- Removable front of the hollow plastic pedestal under a wafer dryer. Behind it are eight M8 bolts that hold the pedestal to the stand and the machine to the pedestal, so it must open the full front.
- 150 a year.
- Datum: centre of the opening. The opening is 409.3 mm wide, between rebates in the two side walls, and 328 mm high.
- The front edges of two decks, 12.7 mm thick, lie 6.35 mm behind the pedestal's front plane at the top and bottom. They have M4 threads at x = ±150 and y = ±157.65 mm.
- The cover should lie flush with the front plane. It carries no part of the machine's weight.
- Operators stand in front of it; it gets wiped, and water may drip on it.

The cover only has to close an opening and come off when four screws are undone, so a flat plate is enough. It is routed and drilled from 6.35 mm polypropylene sheet, which doesn't mind water and lies flush when it rests on the decks' edges.

- **Size:** 408.3 × 327 mm. This leaves 0.5 mm on every side, so the plate drops into the opening without being forced.
- **Holes:** four, 4.5 mm across, at x = ±150 and y = ±157.65 mm, over the threads in the decks. They give each M4 screw 0.25 mm of play all round, half of the gap at the edges, so the screws centre the plate before it can touch the side walls.
- **Edge distance:** 163.5 - 157.65 - 2.25 = 3.6 mm of plastic remains outside each hole.
- **No ribs or rebates:** the decks back the plate along its top and bottom, and it carries no load.

The part in build123d (millimetres):

```python
"""Pedestal cover."""

from functools import cache
from build123d import *

SHEET = 6.35
BOARD = 12.7
CLEAR = {3: 3.4, 4: 4.5, 5: 5.5, 6: 6.6, 8: 9}
WIDTH = 419
LOW_Z = 252
DECK_Z = 580
TONGUE = 1.5
LET_IN = SHEET - TONGUE  # what a rebate leaves of a wall
COVER_SCREW_X = 150
Z = Vector(0, 0, 1)
ON_FLOOR = (Align.CENTER, Align.CENTER, Align.MIN)


def grid_of(dx, dy, nx=2, ny=2):
    return [((i - (nx - 1) / 2) * dx, (j - (ny - 1) / 2) * dy) for i in range(nx) for j in range(ny)]


def facing(at, way, across=None):
    return Plane(Vector(at), x_dir=across, z_dir=way).location


def boss(places, way, d, length, mode=Mode.ADD):
    with Locations(*[facing(p, way) for p in places]):
        Cylinder(d / 2, length, align=ON_FLOOR, mode=mode)


def drill(places, way, d, depth):
    boss(places, way, d, depth, Mode.SUBTRACT)


def at_z(points, z):
    return [(p[0], p[1], z) for p in points]


PEDESTAL_H = DECK_Z - LOW_Z


@cache
def make_pedestal_cover():
    with BuildPart() as part:
        Box(WIDTH - 2 * LET_IN - 1, PEDESTAL_H - 1, SHEET, align=ON_FLOOR)
        drill(at_z(grid_of(2 * COVER_SCREW_X, PEDESTAL_H - BOARD), 0), Z, CLEAR[4], SHEET)
    return part.part


result = make_pedestal_cover()
```
